A prosthetic thumb swings sideways on a shaft that must slip when the thumb is knocked. This gear brings in the drive. Ten a year.

- It meshes with a steel pinion of 12 teeth, module 0.5, 20° pressure angle, profile shift +0.4, at a centre distance of 13 mm. The thumb must turn 3.33 times slower than the pinion.
- It sits on a 5 mm shaft stud but must not drive it directly.
- A bronze plate presses on each face with 780 N, on a ring from 13 to 17 mm diameter. The plates turn with the shaft.
- Torque: 0.67 N m from the drive, and up to 1.65 N m before the plates slip.
- It runs in grease, inside the hand's shell, in a case that is open on the thumb side, where nearly half of the gear's rim stands free.

The ratio asks for 40 teeth. The pinion's +0.4 shift is answered with -0.4 here, which keeps the centre distance at 13 mm and gives a tip diameter of 20.6 mm. The tooth roots lie at 18.35 mm, so both 17 mm friction plates bear on plain, unbroken faces inside them.

The gear is itself the middle disc of the clutch. It is a flat ring 3 mm thick with no hub, and its 5.05 mm bore turns freely on the stud. At the highest slip torque the teeth carry 1.65 N m / 10 mm = 165 N.

Alloy steel 42CrMo4 suits both the small teeth and faces that rub on bronze. The blank is turned from bar, then hobbed; at ten a year a standard hob needs no special tooling.

The model, in build123d:

```python
"""Swing gear. It turns freely on its shaft, and drives it through the clutch plates."""

import math
from typing import NamedTuple
from build123d import *

RUN = 0.05
MODULE, PRESSURE, BACKLASH = 0.5, 20, 0.04


class Gear(NamedTuple):
    teeth: int
    shift: float
    z: float
    face: float


SWING_GEAR = Gear(40, -0.4, 0.8, 3)
GEAR_EDGE = 0.2
STUD_D = 5


def flank(count, shift=0, helix=0, tip_r=None):
    """Root, middle and tip of an involute flank: radius, and angle from the tooth's middle."""
    lean, slope = math.cos(math.radians(helix)), math.tan(math.radians(PRESSURE))
    pitch_r, pressure = MODULE * count / 2 / lean, math.atan(slope / lean)
    base_r, middle_r = pitch_r * math.cos(pressure), pitch_r + shift * MODULE
    involute = lambda a: math.tan(a) - a
    at_base = (math.pi / 2 + 2 * shift * slope) / count - BACKLASH / 2 / pitch_r + involute(pressure)
    return [(r, at_base - involute(math.acos(min(base_r / r, 1)))) for r in (middle_r - 1.25 * MODULE, middle_r, tip_r or middle_r + MODULE)]


def teeth(count, *form):
    """The outline of an involute gear with a tooth on +x."""
    step, edges = 2 * math.pi / count, []
    side = lambda a, way: [(r * math.cos(a + way * half), r * math.sin(a + way * half)) for r, half in flank(count, *form)]
    for k in range(count):
        up, down, following = side(k * step, -1), side(k * step, 1), side((k + 1) * step, -1)
        edges += [Edge.make_three_point_arc(*up), Edge.make_line(up[-1], down[-1]), Edge.make_three_point_arc(*down[::-1]), Edge.make_line(down[0], following[0])]
    return Face(Wire(edges))


gear = SWING_GEAR
bore = STUD_D + RUN

with BuildPart() as part:
    extrude(teeth(gear.teeth, gear.shift), amount=gear.face, dir=(0, 0, 1))
    with Locations((0, 0, gear.face), Rot(180, 0, 0)):
        CounterSinkHole(bore / 2, bore / 2 + GEAR_EDGE, gear.face, 90)

result = part.part
```
